This is the sliding bar that steers the front wheels of a greenhouse spraying vehicle. 30 a year.

Measure from the bar's middle. It slides ±33 mm in two bronze bushes of 16 mm bore, whose inner faces are 82 mm either side of the middle, with rubber wipers outside them. A pinion of module 1.25, 20 teeth, 20° pressure angle and 14 mm face drives it; the pinion's axis crosses at right angles, 18.25 mm from the bar's axis. At each end a ball joint with an M8 stud, 12 mm long, seats 138 mm from the middle.

Normal thrust is 360 N. A wheel hitting a stone can raise it to 960 N, all on one tooth. The ends are bare to soil, water and crop chemicals, and grit must not score the running surface.

The bar has to be a bearing surface and a gear at once, and its ends live in the mud. C45 suits both: its teeth can be induction hardened, and the ground surface takes hard chrome against rust and grit.

It is turned with stock for grinding and finished to 15.95 mm, 0.05 under the bushes. Its length is 276 mm. With the pinion's 12.5 mm pitch radius, the pitch line lies 5.75 mm off the axis. The teeth are cut into a shallow flat 7 mm off the axis and 92 mm long. At full travel its end reaches 79 mm, short of the bush at 82, so only round bar runs in the bronze.

A tooth is 3.1 mm thick and 13.6 mm wide at its root. The full 960 N at its tip, 2.8 mm up, gives about 125 MPa. Each end is tapped M8, 16 mm deep, so the 12 mm stud seats on its shoulder.

The part in build123d (millimetres):

```python
"""Rack. Along z, its teeth towards +x."""

import math
from collections import namedtuple
from build123d import *

UP = (0, 0, 1)
SIDES = (1, -1)
ADD, CUT = Mode.ADD, Mode.SUBTRACT
G14 = 13.16
PITCH = {3: 0.5, 4: 0.7, 5: 0.8, 6: 1.0, 8: 1.25, 12: 1.75, G14: 1.337}
TAP_DRILL = {4: 3.3, 5: 4.2, 6: 5.0, 8: 6.8, G14: 11.8}
Bore = namedtuple("Bore", "at way d depth tap tap_depth sink", defaults=(0, 0, 0))


def tapped(points, way, screw, depth, blind=False):
    return [Bore(p, way, TAP_DRILL[screw], depth + (3 * PITCH[screw] if blind else 0), screw, depth) for p in points]


RACK_D = 16
RACK_PLAY = 0.05
RACK_L = 276
MODULE = 1.25
RACK_GAPS = 23
RACK_PITCH_LINE = 5.75
TOOTH_PITCH = math.pi * MODULE
RACK_FLAT, RACK_FLAT_L, RACK_TAP_DEPTH = RACK_PITCH_LINE + MODULE, 92, 16
RACK_HOLES = [h for s in SIDES for h in tapped([(0, 0, s * RACK_L / 2)], (0, 0, -s), 8, RACK_TAP_DEPTH, blind=True)]


def block(x, y, z, mode=ADD, r=0, along=Axis.Z):
    solid = Solid.make_box(abs(x[1] - x[0]), abs(y[1] - y[0]), abs(z[1] - z[0]), Plane((min(x), min(y), min(z))))
    add(solid.fillet(r, solid.edges().filter_by(along)) if r else solid, mode=mode)


def span(size, middle=0):
    return middle - size / 2, middle + size / 2


def turned(profile, at=(0, 0, 0), way=UP, mode=ADD):
    """A profile of (diameter, z), revolved about way."""
    frame = Plane(at, z_dir=way)
    with BuildSketch(Plane(at, x_dir=frame.x_dir, z_dir=-frame.y_dir)) as half:
        Polygon(*[(d / 2, z) for d, z in profile], align=None)
    revolve(half.sketch, Axis(at, way), mode=mode)


def drill(holes):
    for h in holes:
        profile = [(0, 0), (h.sink, 0), (h.d, (h.sink - h.d) / 2)] if h.sink else [(0, 0), (h.tap or h.d, 0)]
        if h.tap:
            profile += [(h.tap, h.tap_depth)]
        if h.tap and h.depth > h.tap_depth:
            profile += [(h.d, h.tap_depth), (h.d, h.depth), (0, h.depth + 0.3 * h.d)]
        else:
            profile += [(h.d, h.depth)] * (not h.tap) + [(0, h.depth)]
        turned(profile, h.at, h.way, CUT)


slope, root, top = math.tan(math.radians(20)), RACK_PITCH_LINE - 1.25 * MODULE, RACK_D / 2
half = lambda x: TOOTH_PITCH / 4 + (x - RACK_PITCH_LINE) * slope
with BuildPart() as rack:
    Cylinder((RACK_D - RACK_PLAY) / 2, RACK_L)
    chamfer(rack.edges().filter_by(GeomType.CIRCLE), 1)
    block((RACK_FLAT, top), span(RACK_D), span(RACK_FLAT_L), CUT)
    with BuildSketch(Plane.XZ):
        with GridLocations(0, TOOTH_PITCH, 1, RACK_GAPS):
            Polygon((root, -half(root)), (top, -half(top)), (top, half(top)), (root, half(root)), align=None)
    extrude(amount=RACK_D, both=True, mode=CUT)
    drill(RACK_HOLES)

result = rack.part
```
